Cables and pipes enter a submersible's spherical steel hull through a bolted round plate. This part is the ring in the hull that carries the plate and seals against it.

- Hull: 1,400 mm outside, wall 10 mm, cut with a 180 mm round hole for the ring. The ring is welded in.
- Plate: its flat underside lies 715 mm from the sphere's centre. It is 178 mm across, with a spigot of 119 mm that reaches 16 mm inward.
- Six M8 screws on a 150 mm circle, 60° apart, reach 10 mm below that face.
- Seal: one O-ring, 124 mm bore and 4 mm cord, in this part. The plate's face is plain.
- Sea pressure 2.0 MPa from outside, 25 kN on the plate.
- The ring must make good the wall that the hole removes.
- Two a year.

The ring has to weld to the hull, so it is S355, turned. At its rim the wall meets it 21 to 31 mm below the face. I make it 45 mm long, with full diameter for the first 37, so both sides of the wall have a shoulder for the weld. The inner end is stepped to 146 mm.

On each side of the 120 mm bore the section is about 1,200 mm². The 180 mm hole takes 90 × 10 = 900 mm² of wall there, so the hull is made good.

Outside pressure pushes the O-ring inward. Its groove therefore starts at 126.2 mm, and the ring is stretched onto that inner flank. A depth of 3.1 mm squeezes the cord by 0.9.

The M8 threads are 14 mm deep and blind, so they open no leak path. Welding distorts the face, so face, groove and threads are milled in the finished hull; 1 mm of stock is left for that.

The model, in CadQuery:

```python
"""Penetrator seat, as finished in the hull: z = 0 is its sealing face, 715 mm from the sphere's centre, and z points out to sea. The turned ring is 1 mm longer, up to z = 1."""

import math
import cadquery as cq

COARSE = {3: 0.5, 4: 0.7, 5: 0.8, 6: 1.0, 8: 1.25, 10: 1.5, 12: 1.75, 16: 2.0, 20: 2.5}
GAP = 0.1  # root gap of welds on curved faces
DRILL_POINT = 0.3  # length of a drill's point, in diameters


def polar(r, angle):
    return (r * math.cos(math.radians(angle)), r * math.sin(math.radians(angle)))


def circle_of(count, r, first=0):
    return [polar(r, first + 360 * k / count) for k in range(count)]


RING_STRETCH = 1.02  # a face seal grips its groove's inner flank, whatever the tolerance of its bore
PEN_D = 180
PEN_BORE = 120
PEN_LENGTH = 45
PEN_SCREWS = circle_of(6, 75, 30)
PEN_SEAT_HOLES = (8, 14)
PEN_FACING = 1
PEN_RING = (124, 4)
PEN_GROOVE = (5.4, 3.1)


def sleeve(bore, d, z0, z1, c=0.5):
    r0, r1 = bore / 2, d / 2
    return [(r0 + c, z0), (r1 - c, z0), (r1, z0 + c), (r1, z1 - c), (r1 - c, z1), (r0 + c, z1), (r0, z1 - c), (r0, z0 + c)]


PEN_SEAT = [(PEN_BORE / 2, 1 - PEN_LENGTH), (PEN_BORE / 2 + 1, -PEN_LENGTH), (73, -PEN_LENGTH), (73, 8 - PEN_LENGTH), *sleeve(PEN_BORE, PEN_D - 2 * GAP, 8 - PEN_LENGTH, PEN_FACING, 1.5)[1:-1]]


def turn(profile):
    return cq.Workplane("XZ").polyline(profile).close().revolve(360, (0, 0), (0, 1))


def pilot(d, depth):
    """Diameter and full depth of the drill that makes a hole."""
    pitch = COARSE[d]
    return round(d - pitch, 1), depth + 2 * pitch


def tapped_holes(points, d, depth):
    core_d, core_depth = pilot(d, depth)
    tip = core_depth + DRILL_POINT * core_d
    tool = turn([(0, 0), (d / 2, 0), (d / 2, -depth), (core_d / 2, -depth), (core_d / 2, -core_depth), (0, -tip)]).val()
    return cq.Workplane("XY").pushPoints(points).eachpoint(lambda loc: tool.moved(loc))


def seated(ring):
    """Bore and cord of a face seal, as it is stretched into its groove."""
    return round(ring[0] * RING_STRETCH), ring[1]


def face_groove(ring, size):
    """The sea presses from outside, so the ring is stretched onto the groove's inner flank."""
    r, (w, depth) = seated(ring)[0] / 2 + GAP, size
    return cq.Workplane("XY").circle(r + w).circle(r).extrude(-depth)


facing = cq.Workplane("XY").circle(PEN_D).extrude(2 * PEN_FACING)

result = (
    turn(PEN_SEAT)
    .cut(facing)
    .cut(face_groove(PEN_RING, PEN_GROOVE))
    .cut(tapped_holes(PEN_SCREWS, *PEN_SEAT_HOLES))
)
```
